Design the sheet from which one tooth of a twelve-tooth stator is stacked, 40 mm long. Radii are from the motor's axis. The rotor ends at 19.5 mm. An aluminium frame with a 35 mm bore radius is shrunk over the closed ring, and loses 0.062 mm of its grip on the diameter by 100 °C. Each tooth is wound by itself with 40 turns of 0.85 mm wire over 0.2 mm film, then locates against its neighbours. On the tooth's centreline, a 2 mm dowel from the frame reaches in to 33.9 mm, and 2 mm pegs of the end caps are centred at 33.6 mm. A pole brings 0.30 mWb, at up to 417 Hz. With 960 sheets in a motor, 19.2 million are needed a year.

At 417 Hz the iron has to be thin, and at 19 million pieces a year it has to be stamped. I take M400-50A strip, 0.5 mm thick, with a bonding varnish, so that 80 sheets stick together without welds.

The tooth is 5.4 mm wide: 0.30 mWb through 5.4 x 40 mm is 1.4 T. The back carries half of that flux. It is shallowest at the joint with the next tooth, where 2.95 mm of depth gives 1.3 T. A 20 mm bore radius leaves a 0.5 mm air gap. The shoe is 8.4 mm wide, with only 2.0 mm to the next one; that is no hindrance, as the coil goes on from outside before the ring closes.

The outer radius is 35.045 mm, so the frame grips by 0.09 mm cold and still by 0.028 mm at 100 °C. A tongue of 0.7 mm radius enters a 0.73 mm groove in the neighbour. One 2.1 mm groove in the back takes both the dowel and the pegs.

CAD program (CadQuery, mm):

```python
"""Lamination."""

import math
import cadquery as cq

BORE_D = 70
DOWEL_SLIP = 2.1
SHRINK_FIT = 0.09
TEETH = 12
SHEET_T = 0.5
STATOR_BORE, TOOTH_W, SHOE_W = 40, 5.4, 8.4
SHOE_TIP, SLOT_IN, SLOT_OUT = 20.4, 21.3, 31  # heights above the axis, along a tooth
TONGUE_AT, TONGUE_R = 33.5, 0.7
BACK_GROOVE_AT = 33.6


def polar(radius, angle):
    return radius * math.cos(math.radians(angle)), radius * math.sin(math.radians(angle))


def rounded_prism(points, height):
    """A prism through corners (u, v), or (u, v, radius) where they are rounded."""
    prism = cq.Workplane("XY").polyline([p[:2] for p in points]).close().extrude(height)
    for u, v, radius in (p for p in points if len(p) == 3):
        corner = cq.selectors.NearestToPointSelector((u, v, height / 2))
        prism = prism.edges("|Z").edges(corner).fillet(radius)
    return prism


HALF_PITCH = 180 / TEETH

outer, tooth, shoe = (BORE_D + SHRINK_FIT) / 2, TOOTH_W / 2, SHOE_W / 2
slot = rounded_prism(
    [(shoe, 0), (shoe, SHOE_TIP, 0.3), (tooth, SLOT_IN, 0.5), (tooth, SLOT_OUT, 0.4), (outer, SLOT_OUT), (outer, 0)],
    SHEET_T,
)
sector = (
    cq.Workplane("XY")
    .polyline([(0, 0), polar(BORE_D, 90 - HALF_PITCH), polar(BORE_D, 90 + HALF_PITCH)])
    .close()
    .extrude(SHEET_T)
)
tongue = cq.Workplane("XY").pushPoints([polar(TONGUE_AT, 90 + HALF_PITCH)]).circle(TONGUE_R).extrude(SHEET_T)
groove = cq.Workplane("XY").pushPoints([polar(TONGUE_AT, 90 - HALF_PITCH)]).circle(TONGUE_R + 0.03).extrude(SHEET_T)
# for the insulators' pegs and the frame's dowel
back_groove = (
    cq.Workplane("XY")
    .center(0, BACK_GROOVE_AT + 2)
    .slot2D(4 + DOWEL_SLIP, DOWEL_SLIP, 90)
    .extrude(SHEET_T)
)

lamination = (
    cq.Workplane("XY")
    .circle(outer)
    .circle(STATOR_BORE / 2)
    .extrude(SHEET_T)
    .intersect(sector)
    .cut(slot)
    .cut(slot.mirror("YZ"))
    .union(tongue)
    .cut(groove)
    .cut(back_groove)
)

result = lamination
```
